To break up a plain white thigh, a toy robot wears a coloured ornament in relief on the outside of its left leg. It sits on a flat seat about 22 mm wide and 41 mm tall that leans 12.5° from the vertical. The thigh is rounded, and falls away from the plane of the seat by about 0.5 to 2.5 mm round the seat's edge. From a datum on that seat (y to the rear, v up the slope), the seat runs from about y −13.7 to 8.5 and from v −14.6 to 26.2. Two slots, 1.7 mm wide and 6.4 mm tall, lie at y 0, their middles 0.3 mm below v 18 and v −6. They run level into the leg, not square to the seat. No screw can reach this spot once the leg is closed. Children will pick at the edges. The run is 60,000 a year.

With no access for a screw, the trim is glued, and two tabs place it while the glue sets. The tabs are 1.6 × 5 mm and 2.2 mm long. The slots' extra height lets them enter at the 12.5° slant. That takes only 5.4 mm, so the trim can still slip about 0.5 mm up or down; slots 5.7 mm tall would hold it.

The piece is moulded in blue ABS, parted on its flat back. Its outline is about 1.8 mm larger than the seat all round. The plate is 2.8 mm thick with a bevelled rim, which gives a fingernail less to catch from the front. But on this seat the rim overhangs a gap about 0.5 to 2.5 mm high and 1.8 mm deep, where a child's nail can get hold and prise the trim off. So the thigh's designer is asked to grow the seat by 1.8 mm all round, to the trim's outline, and the trim must not be made before that is done. The seat's white edge then shows, but there is no gap behind the rim. The slots must shrink to 5.7 mm with it, or a trim that slips by 0.5 mm would overhang the seat again at one end.

A ridge rises to 4 mm and a round knob to 4.4 mm. Solid, they would be twice as thick as a normal wall and would sink as they cool. Pockets from behind, 2 and 2.4 mm deep, leave 2 mm under each. The ridge's pocket is 3.5 mm wide at its mouth and ends just clear of the tabs. With a pocket of 2.5 mm, a strip about 2.5 mm wide along the ridge's rear side would stay 4 mm thick and could still sink; this one leaves about 1.5 mm there, less than a normal wall. The pockets open on the glued face, so they don't show. The model shows only the trim, not the thigh with its seat and slots.

CAD program (CadQuery, mm):

```python
"""Left trim, lying on its glued back: X is the seat's y, Y is v up the slope, and Z points out of the leg."""

import math
import cadquery as cq

TRIM = [(-8, 28, 3), (8, 28, 3), (10.5, 6, 20), (8, -16.5, 3), (-4, -16.5, 2), (-15.5, -9, 4), (-15.5, -2, 4), (-10, 6, 6)]  # (y, up the seat)
TRIM_TABS, TRIM_KNOB = [(0, 18), (0, -6)], (-10, -5.5)


def tan(degrees):
    return math.tan(math.radians(degrees))


def pair(spot):
    return spot.real, spot.imag


def outline(path, points, inset=0.0):
    """A clockwise polygon (u, v, corner radius) on a workplane, moved in by inset."""
    spots = [complex(*p[:2]) for p in points]
    for k, p in enumerate(spots):
        a, b = p - spots[k - 1], spots[(k + 1) % len(spots)] - p
        a, b = a / abs(a), b / abs(b)
        bend = math.atan2((b / a).imag, (b / a).real)
        tip = p - 1j * (a + b) / abs(a + b) * inset / math.cos(bend / 2)
        r = points[k][2] + inset * math.copysign(1, bend) if len(points[k]) > 2 else 0
        leg = r * math.tan(abs(bend) / 2)
        start = pair(tip - a * leg)
        path = path.lineTo(*start) if k else path.moveTo(*start)
        if r:
            middle = tip + (b - a) / abs(b - a) * r * (1 / math.cos(bend / 2) - 1)
            path = path.threePointArc(pair(middle), pair(tip + b * leg))
    return path.close()


def stack(points, levels):
    """One outline at several heights (w, inset), joined by straight faces."""
    wires = [outline(cq.Workplane("XY", origin=(0, 0, w)), points, inset).val() for w, inset in levels]
    return cq.Workplane(obj=cq.Solid.makeLoft(wires, True))


ridge = [(-6, 25.5, 2), (1, 25.5, 2), (1, -1, 2), (-6, 3, 2)]
knob = outline(
    cq.Workplane("XZ", origin=(*TRIM_KNOB, 0)),
    [(0, 2), (0, 4.4), (3.4, 4.3, 1.8), (4, 2)],
).revolve(360, (0, 0), (0, 1))
tabs = cq.Workplane("XY", origin=(0, 0, -2.2)).pushPoints(TRIM_TABS).rect(1.6, 5).extrude(3.2)

trim = (
    stack(TRIM, [(0, 0), (1.7, 0.1), (2.8, 1.1)])
    .union(stack(ridge, [(2, -0.4), (4, 0.8)]))
    .union(knob)
    .union(tabs)
)

# cored from behind, just clear of the tabs
knob_core = cq.Workplane("XY", origin=(*TRIM_KNOB, -1)).circle(4.4 / 2).extrude(3.4, taper=3)
ridge_core = stack(
    [(-4.7, 3, 1), (-4.7, 23, 1), (-1.1, 23, 1), (-1.1, 3, 1)],
    [(-1, 0), (2, 3 * tan(3))],
)

result = trim.cut(knob_core).cut(ridge_core)
```
